Job: hold a robot's lidar level at the height of its viewing slot, above a steel chassis plate.

From the lidar's centre line, on the plate's top face, x rearward:

- Lidar: 190 g, base 70 × 70, seat at z=54.65. M3 threads in its underside at (±28,±28). Its lead leaves downward in the middle.
- Plate: M4 threads at (±25,±62), screwed from above.
- Two 4 mm battery leads come up through the plate at x=29, near the centre line, and run forward 16 mm above it. They must stay free.
- Sheltered space inside the base; light shaking from floor joints.
- 2,000 a year.

Cables have to pass under the sensor, so a solid pedestal is out. A strip bent to a hat leaves a tunnel 90 mm wide and more than 50 mm high for the battery leads, and both of its feet lie flat on the plate.

The lidar weighs under 2 N, so stiffness and cost decide. DC01 sheet of 1.9 mm, laser cut with four bends and zinc plated, does it without a tool of its own. The part is 72 mm long, so its ends lie 8 mm beyond the centres of the lidar's screws.

The top is wide enough for the 70 mm base between its bends. The brims reach out to y=±71, so the M4 heads sit clear of the walls and a key goes straight down. A 20 mm hole in the middle lets the lead through. The lidar is screwed on from below before the bracket goes in.

The model, in build123d:

```python
"""Lidar bracket."""

from build123d import *

SIDES = (-1, 1)


def corners(x, y, at=(0, 0)):
    return [(at[0] + a * x, at[1] + b * y) for b in SIDES for a in SIDES]


THIN = 1.9
PLATE = 6.35
CLEAR = {3: 3.4, 4: 4.5, 5: 5.5, 6: 6.6}
CHASSIS_Z = 125
CHASSIS_TOP = CHASSIS_Z + PLATE
LIDAR_Z = 186
LIDAR_HOLES = corners(28, 28)
LIDAR_FEET = corners(25, 62)


def folded(plane, t, *points):
    """The section of bent sheet about a centre line, with inside radii of one thickness."""
    with BuildSketch(plane) as s:
        with BuildLine():
            FilletPolyline(*points, radius=1.5 * t)
        trace(line_width=t)
    return s.sketch


half = 46
rise = LIDAR_Z - THIN - CHASSIS_TOP
brim = 71
length = 72
holes = [(CLEAR[4], LIDAR_FEET), (CLEAR[3], LIDAR_HOLES), (20, [(0, 0)])]

z = THIN / 2
with BuildPart() as p:
    extrude(folded(Plane.YZ, THIN, (-brim, z), (-half, z), (-half, z + rise), (half, z + rise), (half, z), (brim, z)), length / 2, both=True)
    for d, places in holes:
        with Locations(*places):
            Hole(d / 2)

result = p.part
```
